When a robot's base joint overruns its ±170°, a block under the turning skirt must strike a fixed pin, 20 mm thick in a 26 mm sleeve, which stands 175 mm from the axis opposite the block's middle position and ends 3 mm below the skirt. The skirt has a notch for it, 78 mm wide and 8 mm deep, running from radius 127 mm out to the rim at 180 mm, with 7 mm inner corners and four M6 threads at radius 141 mm, 4° and 12° to each side of the middle; below it a fixed drum wall fills radii 152 to 163 mm from 3 mm under the skirt, and a housing lies 20 mm under it. The pin bends at up to 12 kN, which the block must survive unbent; 1,500 a year.

The blow should go into the casting, not the screws. The dog is therefore a plate, 8 mm thick and 77.8 mm wide, that lies flush in the notch with 0.1 mm at each end. The 6.6 mm screw holes have more play than that, so the notch's ends take the load first. For this, the plate is milled to width within ±0.05 mm, and the skirt's designer is asked for the same on the notch; at a general ±0.3 mm the plate might not go in, or the screws might be hit first.

A nose 23 mm wide hangs 16 mm below the plate, between radii 167 and 179 mm. It passes 4 mm outside the drum, while the screw heads pass inside it. Nose and sleeve touch when their centres are 11.5 + 13 = 24.5 mm apart, or 8° at the pin's radius. The joint then stops at 172°, just past its limit.

As the pin bends away, it bears on the nose's lower edge, 16 mm below the plate. At 12 kN the nose's root then sees 12,000 × 16 / (12 × 23² / 6) = 181 MPa. Normalised C45, which yields at about 305 MPa, would be enough for the nose.

The 8 mm plate beside the nose is the weak spot. About the middle of its thickness the blow makes 12,000 × 20 = 240,000 N mm, and its section, of which a screw hole leaves 45 of 51 mm, is 45 × 8² / 6 = 480 mm³. That is 250 MPa if both sides of the nose share it evenly, and 500 MPa if one side takes it all. In C45 the plate would therefore not be sure to stay unbent. So the dog is of 42CrMo4, quenched and tempered to a yield of at least 650 MPa, which is 1.3 times the worse of the two.

The flat bar is bought quenched and tempered, as hardening afterwards could warp the plate. Plate and nose are milled from it in one piece, then blackened.

The part in FreeCAD (millimetres):

```python
"""Stop dog, of 42CrMo4 that is quenched and tempered to a yield of at least 650 MPa."""

import math
import FreeCAD as App
import Part
from FreeCAD import Vector


def sin(degrees):
    return math.sin(math.radians(degrees))


def cos(degrees):
    return math.cos(math.radians(degrees))


def polar(radius, angle, centre=(0, 0)):
    return centre[0] + radius * cos(angle), centre[1] + radius * sin(angle)


Z = Vector(0, 0, 1)
M6_CLEAR = 6.6  # ISO 273

WIDE_PLAY = 0.1  # at each end of the notch; the plate's width is held within 0.05 either way
SKIRT = 360
DOG_FROM, DOG_TO, DOG_HALF, DOG_THICK = 128, 179, 39, 8
DOG_NOSE_FROM, DOG_NOSE_HALF, DOG_NOSE = 167, 11.5, 16
DOG_SCREWS = [Vector(*polar(141, angle), DOG_THICK) for angle in (-12, -4, 4, 12)]

half = DOG_HALF - WIDE_PLAY
plate = Part.makeBox(SKIRT - DOG_FROM, 2 * half, DOG_THICK, Vector(DOG_FROM, -half, 0))
corners = [e for e in plate.Edges
           if abs(e.CenterOfMass.x - DOG_FROM) < 1e-3 and abs(e.CenterOfMass.z - DOG_THICK / 2) < 1e-3]
plate = plate.makeFillet(8, corners)

nose = Part.makeBox(SKIRT - DOG_NOSE_FROM, 2 * DOG_NOSE_HALF, DOG_NOSE,
                    Vector(DOG_NOSE_FROM, -DOG_NOSE_HALF, -DOG_NOSE))
dog = plate.fuse(nose).removeSplitter()

# The round outer end, with the cylinder's seam turned away from the dog
disc = Part.makeCylinder(DOG_TO, DOG_NOSE + DOG_THICK, Vector(0, 0, -DOG_NOSE))
dog = dog.common(disc.rotated(Vector(0, 0, 0), Z, 180))

dog = dog.cut([Part.makeCylinder(M6_CLEAR / 2, DOG_THICK, p, -Z) for p in DOG_SCREWS])

result = dog.removeSplitter()
Part.show(result)
```
